Two wires have to be earthed on the aluminium connection head of an outdoor gas meter: the plant's earth wire of 2.5 to 4 mm² on a lug outside, and the drain wire of a cable screen on a post inside. One part must serve both places, 6,000 a year, and must neither let the wire escape sideways nor turn with the screw. Each seat has an M4 thread at its centre, the datum, under a plain washer 9 mm across and 0.8 mm thick; the post is 10.2 mm across at its seat and widens by 2.5° a side below it, the lug is 10.2 mm wide and widens by 1.5° a side, and the head's inner wall stands 6.8 mm from the post's screw axis, joined to the post by a web 8 mm wide and level with its seat.

The wire needs pressure from above and a fence on both sides, so I use a channel with a 4.5 mm hole for the M4 screw. It is laser cut from 1 mm stainless 304, which stands rain, and bent twice, so 6,000 a year need no stamping die.

The channel is 11 mm wide inside. That leaves about 0.4 mm on each side of a 10.2 mm seat, too little for the earth wire to slip through. Between the screw and each leg there are 5.5 - 2 = 3.5 mm, enough for a solid 4 mm² wire, which is 2.3 mm thick.

The legs reach 5 mm below the underside. With the washer and that wire beneath it, 5 - 0.8 - 2.3 = 1.9 mm of leg still reaches down beside the lug or the post's web, so the clamp can turn by about 16° at most. At 9 mm long, it stays about 2 mm clear of the head's inner wall when set straight.

CAD program (CadQuery, mm):

```python
"""Earth clamp. A saddle over a lug or post; its legs keep the wire in and the saddle from turning."""

import cadquery as cq

SCREW_CLEAR = 4.5
SADDLE_T = 1
SADDLE_W = 13
SADDLE_L = 9
SADDLE_H = 6

foot = SADDLE_T - SADDLE_H

inside = (
    cq.Workplane("XY", origin=(0, 0, foot))
    .box(SADDLE_L, SADDLE_W - 2 * SADDLE_T, SADDLE_H - SADDLE_T, centered=(True, True, False))
    .edges("|X and >Z")
    .fillet(SADDLE_T)
)

saddle = (
    cq.Workplane("XY", origin=(0, 0, foot))
    .box(SADDLE_L, SADDLE_W, SADDLE_H, centered=(True, True, False))
    .edges("|X and >Z")
    .fillet(2 * SADDLE_T)
    .cut(inside)
    .faces(">Z")
    .workplane(origin=(0, 0, SADDLE_T))
    .hole(SCREW_CLEAR)
)

result = saddle
```
